Two of these, 1000 a year, stiffen the 1.5 mm steel floor of a benchtop instrument, which is 387 mm wide and may be lifted by hands under its front with half the machine's weight, 150 N, or 75 N for each. From the floor's upper face, in the middle of its width and at the tower's front face, they run front to back at x ±65; a spill pan hangs at z 21.5 at its lowest, a drain hose of 10 mm crosses at y −36, and the floor ends in front at y −456.

The floor needs depth, and there are 21.5 mm under the pan. A hat section of the same 1.5 mm DC01 steel, 18 mm high, uses most of it and leaves 3.5 mm.

The crown is 30 mm wide and each flange 15 mm, which gives flat ground for spot welds on both sides. Its second moment is about 7,000 mm⁴, against 60 x 1.5³ / 12 = 17 mm⁴ for the strip of floor that it covers. The hands lift under the front panel, which reaches to y −513, and its brackets pass the load straight into the floor's sides, which are turned up 42.5 mm. The tower holds their rear, so the stress there is 75 x 513 / (1.5 x 42.5² / 6) = 85 MPa in each, against a yield strength of at least 140 MPa for DC01. The stiffener ends free, 80 mm before the tower, and only shares in this bending. Even if it bore the load's whole moment about its rear end, 75 x 433 = 32,500 N mm, the stress would be 32,500 x 9 / 7,000 = 42 MPa.

The length runs from y −440 to −80, so it stays clear of the drain hose. Laser cutting and four bends make it, without holes. It is coated after welding, together with the floor.

The model, in FreeCAD:

```python
"""Stiffener, built about the middle of its length and width, with the underside of its flanges on z = 0. In the instrument that point lies at x ±65, y -260."""

import math
import FreeCAD as App
import Part
from FreeCAD import Vector

PANEL = 1.5  # sheet of floor and stiffeners; inside bend radii equal the thickness
STIFFENER_L = 360
STIFFENER_HALF, STIFFENER_CROWN, STIFFENER_H = 30, 15, 18


def outline(at, corners):
    """A polygon across y; a square corner with a third number is rounded to that radius. The last corner stays sharp."""
    spots = [Vector(c[0], at, c[1]) for c in corners]
    edges = []
    end = spots[-1]
    for i, corner in enumerate(corners):
        spot = spots[i]
        if len(corner) == 2:
            edges.append(Part.LineSegment(end, spot).toShape())
            end = spot
            continue
        radius = corner[2]
        back = (spots[i - 1] - spot).normalize() * radius
        ahead = (spots[i + 1] - spot).normalize() * radius
        middle = spot + (back + ahead) * (1 - math.sqrt(0.5))
        edges.append(Part.LineSegment(end, spot + back).toShape())
        edges.append(Part.Arc(spot + back, middle, spot + ahead).toShape())
        end = spot + ahead
    return Part.Face(Part.Wire(edges))


web = STIFFENER_CROWN - PANEL
top = STIFFENER_H - PANEL
inside, outside = PANEL, 2 * PANEL  # bend radii

near = [
    (-STIFFENER_HALF, 0),
    (-web, 0, outside),
    (-web, top, inside),
    (web, top, inside),
    (web, 0, outside),
    (STIFFENER_HALF, 0),
]
far = [
    (-STIFFENER_HALF, PANEL),
    (-STIFFENER_CROWN, PANEL, inside),
    (-STIFFENER_CROWN, STIFFENER_H, outside),
    (STIFFENER_CROWN, STIFFENER_H, outside),
    (STIFFENER_CROWN, PANEL, inside),
    (STIFFENER_HALF, PANEL),
]
hat = outline(-STIFFENER_L / 2, near + far[::-1]).extrude(Vector(0, STIFFENER_L, 0))

result = hat
Part.show(result)
```
